A 58 kg slurry pump rides on the arm of an underwater robot, bolted into a steel cage. Two of these parts, one on each side of the arm, carry the cage.
- The datum is a line along the arm. The arm is 100 mm wide with flat sides, and its upper edge lies about 163 mm above the datum here.
- The cage's flat underside is 208 mm above the datum, 155 mm long and 124 mm wide, centred over the arm.
- The pump's axis is 293 mm above the datum.
- A second mount, further along the arm, steadies the pump's other end.
- Knocks reach three times the pump's weight, 1.7 kN, in any direction.
- It must be weldable to arm and cage. Sixty a year.

Arm and cage leave a 45 mm step between them, and both offer flat steel, so a flat plate on each side of the arm bridges it. It is 6.35 mm S355, laser-cut, 125 mm along the arm and 70 mm high.

The lower 25 mm laps on the arm's side for a fillet weld; its two bottom corners are rounded to 8 mm so that the weld runs round them. The straight upper edge meets the cage's underside and ends 15 mm inside it at both ends.

A sideways knock is the hard case. Half of 1.7 kN bends each plate over the free 45 mm, held at both ends: 19 N m, or 23 MPa over the full width. It also loads the plates up and down by 1.7 kN x 130 / 106, about 2.1 kN each. A slot of 46 x 11 mm lies in the free strip, near mid-height.

The part in FreeCAD (millimetres):

```python
"""Cage foot."""

import FreeCAD as App
import Part
from FreeCAD import Vector

T6 = 6.35
CAGE_FOOT = (125, 138, 208)


def slot(length, width, v):
    """A slot face along x, centred on (0, v), with its overall length and width."""
    r = width / 2
    x = length / 2 - r
    edges = [
        Part.LineSegment(Vector(-x, v - r, 0), Vector(x, v - r, 0)).toShape(),
        Part.Arc(Vector(x, v - r, 0), Vector(x + r, v, 0), Vector(x, v + r, 0)).toShape(),
        Part.LineSegment(Vector(x, v + r, 0), Vector(-x, v + r, 0)).toShape(),
        Part.Arc(Vector(-x, v + r, 0), Vector(-x - r, v, 0), Vector(-x, v - r, 0)).toShape(),
    ]
    return Part.Face(Part.Wire(edges))


def mount_foot(width, low, high, slot_v):
    piece = Part.makeBox(width, high - low, T6, Vector(-width / 2, low, 0))
    # the two upright edges at the low side
    corners = [e for e in piece.Edges if e.BoundBox.ZLength > T6 / 2 and abs(e.CenterOfMass.y - low) < 0.01]
    piece = piece.makeFillet(8, corners)
    return piece.cut(slot(46, 11, slot_v).extrude(Vector(0, 0, T6)))


def make_cage_foot():
    return mount_foot(*CAGE_FOOT, 184)


result = make_cage_foot()
Part.show(result)
```
